A spray rod of about 0.3 kg hangs under a drone's arm and folds up 90° to the rear by hand, and this part carries it on the arm's 40 mm carbon tube, without drilling the tube. The rod's head is a block 28 mm long along the tube and 26 mm deep, which turns on an M5 bolt parallel to the tube, 51 mm below its axis; its top and its rear side are flats 13 mm from the bolt, with a rounded corner between them. The rod must stop firmly at both ends and stay up when folded, with its weight about 0.2 m from the bolt; 8,000 a year, in constant spray.

The head has a flat for each end position, so one stop serves both. Above the bolt I put a block, open below, whose underside (two ribs between a front and a rear wall) lies 0.1 mm clear of the head. The head's top meets it when the rod hangs, and its rear side when the rod is folded; the round corner passes between.

Two cheeks, 28 mm apart, hold the head. Folded, the rod needs 0.3 x 9.81 x 0.2 = 0.6 N m, which about 150 N in the M5 bolt gives by friction on both cheeks (2 x 0.25 x 150 N x 8 mm). The bolt's head and lock nut are sunk in wells, on 2.5 mm of cheek.

Round the tube goes a ring 46 mm long with a 3 mm wall. It has a 2 mm slit on top, which two M3 screws close, so the clamp grips the carbon evenly and can be slid along and set.

It is moulded in glass-filled nylon, parted in the slit's plane. The block is hollow with two ribs, so that it has no thick core.

The model, in CadQuery:

```python
"""Rod clamp. A slit ring on a hollow block, whose underside stops the rod where it hangs and where it is folded."""

import math
import cadquery as cq

DRAFT = 1
RIB_DRAFT = 0.6
CLEAR = {3: 3.4, 4: 4.5, 5: 5.3, 6: 6.2}
TUBE_D = 40
SKIN = 2.5
CLAMP_WALL = 3
LUG_HALF = 7.5
LUG_WEB = 4.5
ROD_PIVOT = -51
CLAMP_LENGTH = 46
PINCH_X = (-13, 13)
KNUCKLE_R = 13
HEAD_HALF = 14
HEAD_END = -99
CHEEK_HALF, ROD_BOLT_SEAT, ROD_BOLT_WELL = 20, 16.5, 12.5  # the bolt's head and its nut are sunk in the cheeks
ALONG_X = "YZ"
SIDE = "XZ"
CENTRE = ((0, 0),)


def lean(height, angle=DRAFT):
    return abs(height) * math.tan(math.radians(angle))


def pegs(d, z0, z1, spots=CENTRE, draft=0, at="XY"):
    """Round bosses or holes, d across at z0, which narrow toward z1 by the draft."""
    base = cq.Workplane(at).workplane(offset=z0).pushPoints(spots)
    if draft:
        cone = cq.Solid.makeCone(
            d / 2, d / 2 - lean(z1 - z0, draft), abs(z1 - z0), cq.Vector(0, 0, 0), cq.Vector(0, 0, z1 - z0)
        )
        return base.eachpoint(lambda spot: cone.moved(spot), True)
    return base.circle(d / 2).extrude(z1 - z0)


def pad(width, depth, z0, z1, draft=0, corner=0, centre=(0, 0), at="XY"):
    """A rectangle at z0, extruded to z1; it narrows that way by the draft."""
    base = cq.Workplane(at).workplane(offset=z0).center(*centre)
    if not draft:
        return base.rect(width, depth).extrude(z1 - z0)
    sections = []
    for z, inset in ((0, 0), (z1 - z0, lean(z1 - z0, draft))):
        section = cq.Sketch().rect(width - 2 * inset, depth - 2 * inset)
        if corner:
            section = section.vertices().fillet(corner - inset).reset()
        sections.append(section.moved(cq.Location(cq.Vector(0, 0, z))))
    return base.placeSketch(*sections).loft(ruled=True)


def lug_rise(tube_d):
    """From a tube's axis to the axis of an M3 screw that clamps it."""
    return tube_d / 2 + CLAMP_WALL + 3


def pinch_lugs(body, spots, at, web):
    """Bosses on both sides of a slit, for M3 screws along the plane's normal; webs tie them to a ring round its x axis."""
    for end in (LUG_HALF, -LUG_HALF):
        body = body.union(pegs(9.4, 0, end, spots, DRAFT, at))
        for x, y in spots:
            body = body.union(pad(web, y, 0, end, DRAFT, centre=(x, y / 2), at=at))
    return body.cut(pegs(CLEAR[3], -LUG_HALF, LUG_HALF, spots, at=at))


HINGE_ROOF, STOP_RIB_X = ROD_PIVOT + KNUCKLE_R + 0.1, 4.5


def hinge_room():
    """The gap between the rod clamp's cheeks, and the hollow of the block above it, whose two ribs stop the rod's head."""
    room = pad(2 * HEAD_HALF, 2 * KNUCKLE_R - 2, HINGE_ROOF, -15, RIB_DRAFT, 2)
    room = room.cut(pegs(TUBE_D + 2 * CLAMP_WALL, -HEAD_HALF, HEAD_HALF, at=ALONG_X))
    for x in (STOP_RIB_X, -STOP_RIB_X):
        room = room.cut(pad(SKIN, 2 * KNUCKLE_R, HINGE_ROOF, -15, -RIB_DRAFT, centre=(x, 0)))
    return room.union(pad(2 * HEAD_HALF, 2 * KNUCKLE_R + 8, HINGE_ROOF, HEAD_END))


half, rise, r = CLAMP_LENGTH / 2, lug_rise(TUBE_D), KNUCKLE_R
pivot = [(0, ROD_PIVOT)]
part = (
    pegs(TUBE_D + 2 * CLAMP_WALL, -half, half, at=ALONG_X)
    .union(pad(2 * CHEEK_HALF + 0.4, 2 * r + 3, HINGE_ROOF, -14, -RIB_DRAFT, 1.5))
    .union(
        pad(
            2 * r, HINGE_ROOF - ROD_PIVOT, -CHEEK_HALF, CHEEK_HALF,
            centre=(0, (ROD_PIVOT + HINGE_ROOF) / 2), at=ALONG_X,
        )
    )
    .union(pegs(2 * r, -CHEEK_HALF, CHEEK_HALF, pivot, at=ALONG_X))
)
for side in (1, -1):
    part = (
        part.union(pegs(ROD_BOLT_WELL + 6.5, side * CHEEK_HALF, side * half, pivot, 10, ALONG_X))
        .cut(pegs(ROD_BOLT_WELL, side * ROD_BOLT_SEAT, side * half, pivot, -DRAFT, ALONG_X))
        .cut(
            pad(
                SKIN, 12, -r - 4, r - 1.5, RIB_DRAFT,
                centre=(side * (HEAD_HALF + 3.1), HINGE_ROOF + 9.5), at=SIDE,
            )
        )  # cored from behind
    )
part = pinch_lugs(part, [(x, rise) for x in PINCH_X], SIDE, LUG_WEB)
part = (
    part.cut(hinge_room())
    .cut(pegs(TUBE_D, -half, half, at=ALONG_X))
    .cut(pad(2, 20, -half, half, centre=(0, 25), at=ALONG_X))
    .cut(pegs(CLEAR[5], -half, half, pivot, at=ALONG_X))
)

result = part
```
